This slider carries one end of a gantry's bridge inside a covered linear module. Make 400 a year; half of them get no ball nut.

Datum: the module's underside, z = 0, with x along the travel from the slider's middle.
- **Guide blocks:** two, 32 wide, centred at x = -38 and 22, tops at z = 21, M3 threads at 20 x 25.
- **Ball screw:** 12 across, axis z = 36, runs the whole length of the slider.
- **Ball nut:** axis z = 36, body 24 x 28, flange back at x = 50, four M4 on a 32 circle at 45°.
- **Module body:** floor to z = 6, walls from y = ±31 to ±37, up to z = 24.
- **Cover:** skirts end at z = 32.5, inside top at 55.5.
- **Yoke above:** 100 x 99, six M4 at x = 0 and ±43.5, y = ±44; two 3 mm dowels at (-12, 44) and (12, -44).
- **Sensor flag:** two M2.5 at x = 21 and 29, y = -47, from below.
- **Buffers:** 10 mm across, y = ±22, z = 13.5, met at x = -58.

Peak thrust is 1,080 N.

The only way out of the module is the 8.5 mm gap between wall and skirt. Wings 6.5 mm thick, from z = 25 to 31.5, use it with 1 mm clear on each side. They are 100 x 99 mm to match the yoke.

At this volume I mill the part from a 6061 block. The core is 56 mm wide, 3 mm clear of each wall. A channel underneath takes the blocks; it is 0.5 mm wider than they are, so both can be pushed against one side and lie in line.

The nut sits in a boss that rises to z = 51. Its bore is 24.5 mm, so the nut can centre on the screw before it is tightened. The nut's four M4 threads share the peak thrust, 270 N each.

Two of the blocks' eight screws sit under the nut. Their access holes, 6 mm across, run up through the boss and break into its bore, so these screws go in before the nut. The core reaches back to x = -58 to meet the buffers.

The model, in build123d:

```python
"""Y carriage."""

import math
from types import SimpleNamespace as Sizes
from build123d import *

UP = (0, 0, 1)
DOWN = (0, 0, -1)
PX = (1, 0, 0)
PY = (0, 1, 0)
CUT = Mode.SUBTRACT


def both(v):
    return -v, v


def grid(xs, ys, zs):
    """Every point with one of these x, y and z."""
    xs, ys, zs = (v if isinstance(v, (list, tuple, range)) else [v] for v in (xs, ys, zs))
    return [(x, y, z) for x in xs for y in ys for z in zs]


def row(count, pitch):
    return [(k - (count - 1) / 2) * pitch for k in range(count)]


PITCH = {2: 0.4, 2.5: 0.45, 3: 0.5, 4: 0.7, 5: 0.8}
CLEAR = {2.5: 2.9, 3: 3.4, 4: 4.5, 5: 5.5}
SINK = {2.5: 5, 3: 6, 4: 7.5, 5: 9}
LEAD_IN = 0.4
UNDER_REAMER = 0.5
RAIL_15 = Sizes(w=15, h=10, waist=12.6, pitch=40, sink=4.5, screw=10, top=16, gap=4, block=(42.1, 32), steel=26.7, holes=(20, 25), deep=4, kn=4.61, kg_m=1.06, grams=59)
BEARING_708 = Sizes(name="708", bore=8, inner=12.5, d=22, w=7)
SCREW_12 = Sizes(d=12, lead=10, bearing=BEARING_708, fine=1, seat=15.5, spacer=1, lock=(14, 17, 6.5), end=6, lip=18.5, nut_d=24, nut_l=28, flange_d=40, flange_t=8,
                 flats=(40, 30), circle=32, angles=(45, 135, 225, 315), bolt=4, bolt_l=16)
NUT_PLAY = 0.5  # round a ball nut, so that it finds the screw's axis
BUFFER = Sizes(name="Buffer", d=10, out=12)
SERVO_60 = Sizes(name="Large", watts=200, torque=(0.64, 1.91), grams=820, frame=60, pilot=50, circle=70, bolt=4, bolt_l=16, shaft=(11, 30), flange=7, case=56, cap=24,
                 coupling=(26, 26), clamp=(3, 8), housing=50, outer=24, inner=17, above=17, below=23, floor=17, plate=(60, 12), throat=30, plate_screws=7)
END_T = 10
COVER_T = 1.5
COVER_GAP = 0.7
HOLD_PITCH = 50
WING_R = 3.5
SEAT_PLAY = 0.5
SPOT_FACE = 0.3  # the hold-down screws' counterbores go so far into the flange's lower step, so that each head bears all round
SHORT_DOWEL, DOWEL_SEAT, YOKE_DOWEL = (3, 8), 4.2, 12  # two in each joint that sets one axis square or parallel to another
FLAG = Sizes(t=0.6, length=14, blade=8, leg=6.5, screws=both(4), out=4)  # its blade passes over the heads of the sensors' screws


def module(**sizes):
    """A module's sizes, with those that follow from them."""
    m = Sizes(**sizes)
    rail, screw, servo = m.rail, m.screw, m.servo
    m.half = m.length / 2
    m.tail = m.travel / 2 + m.buffer.out - m.half  # where the carriage meets its buffers
    m.head = -m.tail - screw.flange_t  # the back of the nut's flange
    m.face = m.head - m.lift  # the carriage's other end
    m.boss = m.head - screw.nut_l
    m.boss_top = m.axis + 15
    m.block_top = m.floor + rail.top
    m.block_seat = m.block_top + m.block_screw - rail.deep + 0.5
    m.block_screws = grid([b + x for b in m.blocks for x in both(rail.holes[0] / 2)], both(rail.holes[1] / 2), m.block_seat)
    m.wing_dowels = [(side * YOKE_DOWEL, -side * m.yoke_screws[1][1]) for side in both(1)]  # under the yoke
    m.yoke_dowels = [(x, -y) for x, y in m.wing_dowels]  # on top of it
    m.dowel_slot, m.dowel_hole = grid(m.base_dowels, 0, m.floor)  # the round hole is the one nearer the motor
    m.rail_screws = row(int((m.length - 14) // rail.pitch) + 1, rail.pitch)
    m.hold_x = row(int((m.length - 40) // HOLD_PITCH) + 1, HOLD_PITCH)
    m.low_step = m.flange - m.hold - 0.5
    m.hold_seat = m.low_step - SPOT_FACE
    m.crown, m.neck = m.height - COVER_T, m.cover / 2 - COVER_T - 0.3  # an end plate under the cover
    m.arch = (m.cover / 2 + COVER_GAP, m.height + COVER_GAP)  # the yoke round the cover
    m.nut_screws = [(screw.circle / 2 * math.cos(math.radians(a)), screw.circle / 2 * math.sin(math.radians(a))) for a in screw.angles]
    m.cheek = (servo.outer + servo.inner) / 2  # middle of the housing's walls
    m.window = (END_T + servo.housing) / 2
    m.motor_at = servo.housing + servo.plate[1]
    return m


Y = module(name="Y", length=340, width=96, height=57, cover=78, skirt=32.5, step=21, lines=24, cover_screws=26.5, travel=200, drawn=-7,
           floor=5, flange=12, ledge=45, wall=(31, 37), wall_top=24, hold=4, hold_y=44, end_screws=((34.5, 43.5), 4.5), upper_screws=[(34, 15.5)], bracket_screw=12, dowel=(34, 21),
           axis=36, rail=RAIL_15, screw=SCREW_12, servo=SERVO_60, leads=90, buffer=BUFFER, buffers=((both(22), 13.5), (both(17), 36)),
           slider=100, wing=49.5, wing_z=(25, 31.5), core=28, horn=28, heel=8, lift=0, blocks=(-38, 22), yoke=63, relief=33, yoke_bolt=4, yoke_screws=(row(3, 43.5), both(44)),
           sensors=(-75, 125), sensor_y=-43, flag=25, block_screw=8, hold_screw=14, base_dowels=both(140))


def level(points, z):
    return [(x, y, z) for x, y, *_ in points]


def facing(point, way):
    """A place whose z points along way."""
    return Plane(point, x_dir=PY if way[0] else PX, z_dir=way).location


def block(xs, ys, zs, mode=Mode.ADD):
    with Locations((min(xs), min(ys), min(zs))):
        Box(*(max(v) - min(v) for v in (xs, ys, zs)), align=Align.MIN, mode=mode)


def sketch(corners, plane=Plane.XY):
    """An outline through corners (u, v) or (u, v, radius)."""
    with BuildSketch(plane) as drawn:
        Polygon(*[c[:2] for c in corners], align=None)
        for u, v, *radius in corners:
            if radius:
                fillet(drawn.vertices().sort_by_distance((u, v, 0))[0], radius[0])
    return drawn.sketch


def prism(corners, span, plane=Plane.XY, mode=Mode.ADD):
    extrude(sketch(corners, plane.offset(min(span))), max(span) - min(span), dir=plane.z_dir, mode=mode)


def drilled(points, way, d, depth):
    """Holes in the face that looks along way."""
    with Locations(*[facing(p, way) for p in points]):
        Cylinder(d / 2, depth, align=(Align.CENTER, Align.CENTER, Align.MAX), mode=CUT)


def countersunk(points, way, d, mouth):
    with Locations(*[facing(p, way) for p in points]):
        Cone(d / 2, mouth / 2, (mouth - d) / 2, align=(Align.CENTER, Align.CENTER, Align.MAX), mode=CUT)


def bored(point, way, d, depth):
    """A seat with its lead-in."""
    drilled([point], way, d, depth)
    countersunk([point], way, d, d + 2 * LEAD_IN)


def tapped(points, way, size, depth):
    """Blind threads, drilled three pitches deeper."""
    drilled(points, way, size, depth)
    drilled(points, way, size - PITCH[size], depth + 3 * PITCH[size])


def reamed(points, way, d, depth):
    """Blind dowel holes, with room under the reamer."""
    drilled(points, way, d, depth)
    drilled(points, way, d - 0.2, depth + UNDER_REAMER)


def dowelled(points, way):
    reamed(points, way, SHORT_DOWEL[0], DOWEL_SEAT)


def flag_screws(m, z):
    return grid([m.flag + x for x in FLAG.screws], m.sensor_y - FLAG.out, z)


def nut_screws(m, x):
    return [(x, y, m.axis + z) for y, z in m.nut_screws]


def wing_outline(m):
    a = m.slider / 2
    side = [(m.tail, m.horn), (-a, m.horn, WING_R), (-a, m.wing), (a, m.wing)]
    return [(x, -y, *r) for x, y, *r in side] + side[::-1]


def block_channel(m):
    """The blocks lie against its one side."""
    return -m.rail.block[1] / 2, m.rail.block[1] / 2 + SEAT_PLAY


def screw_channel(m):
    r = m.screw.d / 2
    return (m.tail, m.boss), both(r + 2), (m.axis - r - 1, m.wing_z[1])


def carriage_body(m, tail):
    """Rides on the two blocks and takes the nut."""
    screw, top = m.screw, m.wing_z[1]
    block((tail, m.face), both(m.core), (m.heel, top))
    prism(wing_outline(m), m.wing_z)
    block((m.boss, m.face), both(m.core), (top, m.boss_top))
    block(*screw_channel(m), CUT)
    bored((m.face, 0, m.axis), PX, screw.nut_d + NUT_PLAY, m.face - m.boss + WING_R)
    drilled(m.block_screws, UP, CLEAR[3], top)
    drilled(grid(*m.yoke_screws, top), UP, m.yoke_bolt, top)
    drilled(flag_screws(m, top), UP, 2.5, top)


m = Y

screw = m.screw
with BuildPart() as carriage:
    carriage_body(m, m.tail)
    block((m.tail, m.face), block_channel(m), (m.heel, m.block_top), CUT)
    drilled(m.block_screws, DOWN, SINK[3], m.boss_top)
    tapped(nut_screws(m, m.face), PX, screw.bolt, screw.bolt_l - screw.flange_t + 1.5)
    dowelled(level(m.wing_dowels, m.wing_z[1]), UP)

result = carriage.part
```
